A robot's cast base has a round service opening underneath, closed by a thin plate. This piece seals the joint. 300 are needed a year.

Measured from the opening's centre:
- The opening is 170 mm across, in a flat machined recess of 202 mm.
- The cover is a 2 mm aluminium disc of 200 mm.
- Twelve M4 screws on a 186 mm circle, the first at 0°, hold it. Their threads run through into the base and are sealed with thread locker.
- Two 8 mm holes for a hex key also run through the recess into the base, 92.5 mm from the centre, at 20° to either side of the first screw. The joint must seal them too.
- Round each screw lies a steel ring, 7 mm in diameter and 1 mm high, on which the cover comes to rest.
- Coolant and hose water run under the base; the joint must reach IP65.
- The cover must stay flat between its screws.

The screws stand 48 mm apart, and a 2 mm plate would bow between them if it had to squeeze solid rubber. Closed-cell foam needs far less force and takes up no water. The steel rings fix the gap at 1 mm, so a 1.5 mm sheet is squeezed by a third, whatever the fitter's torque.

The ring covers the whole land under the cover: 200 mm outside, like the cover, and 170 mm inside, like the opening. Twelve 7 mm holes let the steel rings stand on bare metal. That leaves 4.5 mm of foam inside each hole, which is the side that keeps water from the opening, and 3.5 mm outside. The thread locker shuts the way up the screws. The foam also lies over the two key holes, and there only the 3.5 mm outside them keeps water out of the base, so the ring must not be made narrower on that side. Laser cutting needs no tool and holds these narrow strips.

CAD program (build123d, mm):

```python
"""Floor gasket."""

import math
from collections import namedtuple
from build123d import *

def polar(r, angle):
    return r * math.cos(math.radians(angle)), r * math.sin(math.radians(angle))


def circle(pcd, count, start=0, step=None):
    """Places on a pitch circle."""
    return [polar(pcd / 2, start + k * (step or 360 / count)) for k in range(count)]


Screws = namedtuple("Screws", "at size length norm", defaults=["ISO4762"])
CLEARANCE = {3: 3.4, 4: 4.5, 5: 5.5, 6: 6.6, 8: 9}
FOAM_T, FOAM = 1.5, 1  # closed-cell foam seals under the thin covers, squeezed by a third down to a steel ring at each screw
FLOOR_SPACER = (4.3, 7, FOAM)
FLOOR_OPENING = 170
FLOOR_PLATE_D = 200
FLOOR_SCREWS = Screws(circle(186, 12), 4, 10, "ISO7380")
ADD = Mode.ADD
CUT = Mode.SUBTRACT
CENTRE = ((0, 0),)
UP = Plane.XY


def moved(plane, x=0, y=0, z=0):
    """The plane with its origin at that point of its own."""
    return Plane(plane.from_local_coords((x, y, z)), x_dir=plane.x_dir, z_dir=plane.z_dir)


def outline(points):
    """A sketch through (x, y) corners; a third number rounds that corner."""
    with BuildSketch() as sketch:
        Polygon(*[p[:2] for p in points], align=None)
        for x, y, r in (p for p in points if len(p) == 3):
            fillet(sketch.vertices().sort_by_distance((x, y, 0))[0], r)
    return sketch.sketch


def prism(shape, z0, z1, plane=UP, mode=ADD, taper=0):
    """Extrudes a sketch, or a list of corners, from one height of the plane to another."""
    sketch = outline(shape) if isinstance(shape, list) else shape
    extrude(plane.offset(z0) * sketch, abs(z1 - z0), dir=plane.z_dir * math.copysign(1, z1 - z0), taper=taper, mode=mode)


def rounds(d, z0, z1, plane=UP, at=CENTRE, mode=ADD):
    """Round bosses, or flat-bottomed holes, between two heights."""
    with Locations(*[moved(plane, x, y, (z0 + z1) / 2) for x, y in at]):
        Cylinder(d / 2, abs(z1 - z0), mode=mode)


def disc(d):
    with BuildSketch() as sketch:
        Circle(d / 2)
    return sketch.sketch


shape = disc(FLOOR_PLATE_D)
t = FOAM_T
screws = ()
windows = [disc(FLOOR_OPENING)]
bores = [(FLOOR_SPACER[1], FLOOR_SCREWS.at)]

with BuildPart() as piece:
    prism(shape, 0, t)
    for window in windows:
        prism(window, 0, t, mode=CUT)
    for d, at in [(CLEARANCE[s.size], s.at) for s in screws] + list(bores):
        rounds(d, 0, t, at=at, mode=CUT)

result = piece.part
```
